Datum: robot's axis on the floor; x left, y rear, z up, mm.
- Job: the black "ear" on a lobby robot's left side, which also hides a speaker and the end of a light strip.
- Behind it: the hood's wall, leaning in 7.6°. At y = −25 its face is at x = 207.6 when z = 482, and x = 200.4 when z = 536. M4 rubber nuts sit at these two places; their flanges need a gap of 1.4.
- Speaker: 32 across, 5 deep, on the hood at z = 509.
- Below: a white rim that climbs past it: z = 384 at y = −100, 441 at −25, 461 at 0, level at 520 from y = 110.
- A light strip, 6 × 12, its outer top edge bevelled 3 wide and 3.6 high, lies on that rim against the hood, and ends at about y = −61.
- Room: within 275 of the axis.
- Knocks, wiping.
- 150 a year.

The back must fit a leaning, curved hood and the lower edge a climbing rim, while the front is a plain disc. Printed nylon gives all three without a tool, and paint makes it black.

The face is 164 mm across and centred 480 mm high, at x = 218, well inside the room. It leans by 3°, less than the hood. The side flares out by 14° toward the hood, and the front edge has a 7 mm round. A recess 2 mm deep marks the disc.

The wall is 2.5 mm. Behind it, about 2 to 4 mm stays free in front of the speaker, and seven 2 mm holes let the sound out. The pod stands 0.3 mm off the hood and 1 mm off the rim, so neither rubs.

Two bosses, 14 mm across, stop 1.4 mm off the hood for the nuts' flanges; the screw heads sink into 9 mm holes. An open notch lets the light strip run in underneath. The notch runs 2 mm past the strip's end, along the rim: if it ended just where the strip does, with no gap, a strip that is 1 mm too long would meet the pod.

The part in CadQuery (millimetres):

```python
"""Left pod."""

import math
import cadquery as cq

PANEL_GAP = 1
SHELL_R = 260
RIM_ARC = ((-300, 266), (-62, 412), (66, 520))
RIM_BLEND = 110
HOOD_ROWS = ((285, 0, 234, -249, 238, -25, 2.15, 2.1), (713, 6, 177, -189, 158, -25, 2.75, 2.5), (740, 0, 141, -126, 130, -15, 2.7, 2.5))
HOOD_ROUND = 10
HOOD_CUT_Z = 620  # the hood is only needed up to here, well above the pod
RING_POINTS = 36
LEFT = 9
POD_X, POD_Y, POD_Z, POD_LEAN, POD_R, POD_FLARE, POD_ROUND, POD_DISH, POD_T = 218, -20, 480, 3, 82, 14, 7, 62, 2.5
POD_SCREW_Z = (482, 536)
SPEAKER_AT = (-5, 29)
STRIP_H = 12
STRIP_T = 6
STRIP_BED = 0.2
STRIP_PLAY = 2  # the notch runs on so far past the strip's end
STRIP_NOTCH = ((-0.5, -0.5), (2, -0.5), (2, 0.73), (1.1, 0.73), (0.55, 1.06), (-0.5, 1.06))  # in parts of the strip's thickness and height; it runs out through each pod's face
WELL_GAP = 1.4
CLEAR = {3: 3.4, 4: 4.5, 5: 5.5, 6: 6.6, 10: 11}  # clearance holes of metric screws


def sin(a):
    return math.sin(math.radians(a))


def cos(a):
    return math.cos(math.radians(a))


def tan(a):
    return math.tan(math.radians(a))


def peg(d, plane, offset, length):
    """A boss or hole that starts at an offset from a plane."""
    return cq.Workplane(plane).workplane(offset=offset).circle(d / 2).extrude(length)


def ring(z, slope, half, front, rear, widest, full_front, full_rear):
    points = []
    for k in range(RING_POINTS):
        s, c = sin(360 * k / RING_POINTS), cos(360 * k / RING_POINTS)
        n, reach = (full_rear, rear - widest) if c > 0 else (full_front, widest - front)
        r = (abs(s) ** n + abs(c) ** n) ** (-1 / n)
        y = widest + reach * r * c
        points.append(cq.Vector(half * r * s, y, z + y * tan(slope)))
    return points


def hood_rings(depth=0):
    """The rings at the foot and the top of the hood's wall, at a depth under its face."""
    base, edge, top = [ring(*row) for row in HOOD_ROWS]
    foot, crease = [], []
    for i in range(RING_POINTS):
        after = (i + 1) % RING_POINTS
        wall = (base[i - 1] - base[after]).cross(edge[i] - base[i]).normalized()
        foot.append(base[i] - cq.Vector(wall.x, wall.y, 0) * (depth / (1 - wall.z**2)))

        along = edge[i - 1] - edge[after]
        below = along.cross(edge[i] - base[i]).normalized()
        above = along.cross(top[i] - edge[i]).normalized()
        centre = edge[i] - (below + above) * (HOOD_ROUND / (1 + below.dot(above)))
        crease.append(centre + below * (HOOD_ROUND - depth))
    return foot, crease


def on_hood(line, z):
    """The plane that touches the hood's side at the height z; its z points out and its y up the wall."""
    foot, crease = hood_rings()
    low, high = foot[line], crease[line]
    across = cq.Vector(0, 1, 0)
    return cq.Plane(low + (high - low) * ((z - low.z) / (high.z - low.z)), across, across.cross(high - low))


def closed(points):
    return cq.Wire.assembleEdges([cq.Edge.makeSpline(points, periodic=True, parameters=list(range(len(points) + 1)))])


def hood_body(depth=0):
    foot, crease = hood_rings(depth)
    level = [low + (high - low) * ((HOOD_CUT_Z - low.z) / (high.z - low.z)) for low, high in zip(foot, crease)]
    return cq.Solid.makeLoft([closed(foot), closed(level)], True)


rim_arc = cq.Edge.makeThreePointArc(*[cq.Vector(y, z, 0) for y, z in RIM_ARC])
RIM_Y, RIM_Z, RIM_R = rim_arc.arcCenter().x, rim_arc.arcCenter().y, rim_arc.radius()


def rim_z(y, depth=0):
    """The height of the rim's long arc at y."""
    return RIM_Z - math.sqrt((RIM_R + depth) ** 2 - (y - RIM_Y) ** 2)


def under_rim(depth=0):
    """All that lies under the white rim."""
    front, middle, top = RIM_ARC[0][0], RIM_ARC[1][0], RIM_ARC[2][1] - depth
    corner = RIM_Y + math.sqrt((RIM_R + depth) ** 2 - (RIM_Z - top) ** 2)
    return (
        cq.Workplane("YZ", origin=(-SHELL_R, 0, 0))
        .moveTo(front, rim_z(front, depth))
        .threePointArc((middle, rim_z(middle, depth)), (corner, top))
        .lineTo(-front, top)
        .lineTo(-front, 0)
        .lineTo(front, 0)
        .close()
        .extrude(2 * SHELL_R)
        .edges(cq.selectors.NearestToPointSelector((0, corner, top)))
        .fillet(RIM_BLEND - depth)
    )


def rim_line(off, rise, first, last):
    """Where the hood, grown by off, meets the rim, raised by rise, from one of its lines to another."""
    foot, crease = hood_rings(-off)
    points = []
    for low, high in zip(foot[first : last + 1], crease[first : last + 1]):
        p = low
        for _ in range(8):
            p = low + (high - low) * ((rim_z(p.y) + rise - low.z) / (high.z - low.z))
        points.append(p)
    return points


def along_the_rim(shape, first, last):
    """A section, in parts of the light strip's thickness and height, led round the hood from one of its lines to another."""
    inner, outer = rim_line(0.15, STRIP_BED, first, last), rim_line(STRIP_T, STRIP_BED, first, last)
    foot, crease = hood_rings(-0.15)
    sections = []
    for k in range(last - first + 1):
        out, up = outer[k] - inner[k], (crease[first + k] - foot[first + k]).normalized() * STRIP_H
        sections.append(cq.Wire.makePolygon([inner[k] + out * a + up * b for a, b in shape], close=True))
    return cq.Solid.makeLoft(sections)


pod_plane = cq.Plane((POD_X, POD_Y, POD_Z), (0, 1, 0), (cos(POD_LEAN), 0, sin(POD_LEAN)))


def pod_drum(depth):
    deep, r, dish = 60, POD_R - depth, 2
    drum = (
        cq.Workplane("XZ")
        .polyline(
            [
                (0, -deep),
                (r + deep * tan(POD_FLARE), -deep),
                (r + depth * tan(POD_FLARE), -depth),
                (POD_DISH + 2 * dish, -depth),
                (POD_DISH, -depth - dish),
                (0, -depth - dish),
            ]
        )
        .close()
        .revolve(360, (0, 0, 0), (0, 1, 0))
        .faces(">Z")
        .edges(cq.selectors.RadiusNthSelector(-1))
        .fillet(POD_ROUND - depth)
    )
    return cq.Workplane(obj=drum.val().moved(pod_plane.location)).cut(under_rim(-PANEL_GAP - depth))


pod = pod_drum(0).cut(pod_drum(POD_T)).cut(hood_body(-0.3))

notch = along_the_rim(STRIP_NOTCH, LEFT + 1, LEFT + 4)
rear, end = rim_line(0.15, STRIP_BED, LEFT, LEFT + 1)
notch_end = cq.Workplane(obj=notch).faces(">Y").val()
pod = pod.cut(notch).cut(cq.Solid.extrudeLinear(notch_end, (rear - end).normalized() * STRIP_PLAY))

for z in POD_SCREW_Z:
    seat = on_hood(LEFT, z)
    pod = pod.union(peg(14, seat, WELL_GAP, 30).intersect(pod_drum(POD_T / 2)))
    pod = pod.cut(peg(CLEAR[4], seat, WELL_GAP, 30))
    pod = pod.cut(peg(9, seat, WELL_GAP + 4, 30))  # the screw's head bears here

speaker_holes = (
    cq.Workplane(pod_plane)
    .workplane(offset=-2 * POD_T)
    .center(*SPEAKER_AT)
    .circle(1)
    .polarArray(8, 0, 360, 6)
    .circle(1)
    .extrude(10)
)

result = pod.cut(speaker_holes)
```
